Where the signal lead leaves a motor's encoder cap, something must close the opening round it and pass a 20 N pull on the lead into the cap.

The cap has a pocket 22.6 × 12.6 mm and 8 mm deep, open from inside, with a lip outside that stops whatever sits there. The pocket's corners are about 5 mm in radius at one end and 1 mm at the other. The lead is 5.5 mm thick and crosses the pocket 1 mm from its middle, toward the end with the small corners. A metal ring, 6.5 mm across and 5 mm long, is crimped on the lead on the inner side; up to 3 mm of it may stand out into the cap. There is oil mist about, and the lead gets moved. 20,000 a year.

A soft block can fill the pocket and grip the lead at once, and nitrile rubber stands the oil. It is compression-moulded, parted across the lead.

The block is 23 × 13 mm, 0.4 mm over the pocket both ways, so it is squeezed in. It is 8 mm thick. Two corners have 5 mm radius and two 1 mm, like the pocket, so it can't go in end for end. The edges of both faces are rounded 0.6 mm to start it into the pocket.

The lead's hole is 5.25 mm, a squeeze of 0.25 mm. On the inner face it opens to 6.4 mm for a depth of 3 mm, which seats the crimped ring and leaves 2 mm of it outside. But rubber keeps its volume: between pocket and lead, 266 mm² of it are squeezed into 250 mm², so the 5 mm under the ring grow to about 5.3 mm and the ring stands 2.3 mm into the cap. With a seat only 2 mm deep it would stand 3.4 mm out, 0.4 mm too far. A pull drives the ring against 5 mm of rubber backed by the cap's lip: 20 N on the ring's 9.4 mm² end is 2.1 MPa. That is a lot for rubber, and needs a pull test.

The part in CadQuery (millimetres):

```python
"""Cable block. The rubber exit of the encoder cap; the signal lead passes along Z."""

import cadquery as cq

SQUEEZE = 0.25
SIGNAL_D = 5.5
BLOCK, BLOCK_R, BLOCK_OFFSET = (23, 13, 8), (5, 1), 1
FERRULE_D, FERRULE_L, FERRULE_AT = 6.5, 5, -2  # squeezed into its pocket, the rubber lifts the ring by another 0.3

block = (
    cq.Workplane("XY")
    .center(-BLOCK_OFFSET, 0)
    .rect(*BLOCK[:2])
    .extrude(BLOCK[2])
    .edges("|Z and <X")
    .fillet(BLOCK_R[0])
    .edges("|Z and >X")
    .fillet(BLOCK_R[1])
    .faces("|Z")
    .edges()
    .fillet(0.6)
    .faces("<Z")
    .workplane(origin=(0, 0, 0))
    .hole(SIGNAL_D - SQUEEZE)
    .faces("<Z")
    .workplane(origin=(0, 0, 0))
    .hole(FERRULE_D - 2 * 0.05, FERRULE_L + FERRULE_AT)
)

result = block
```
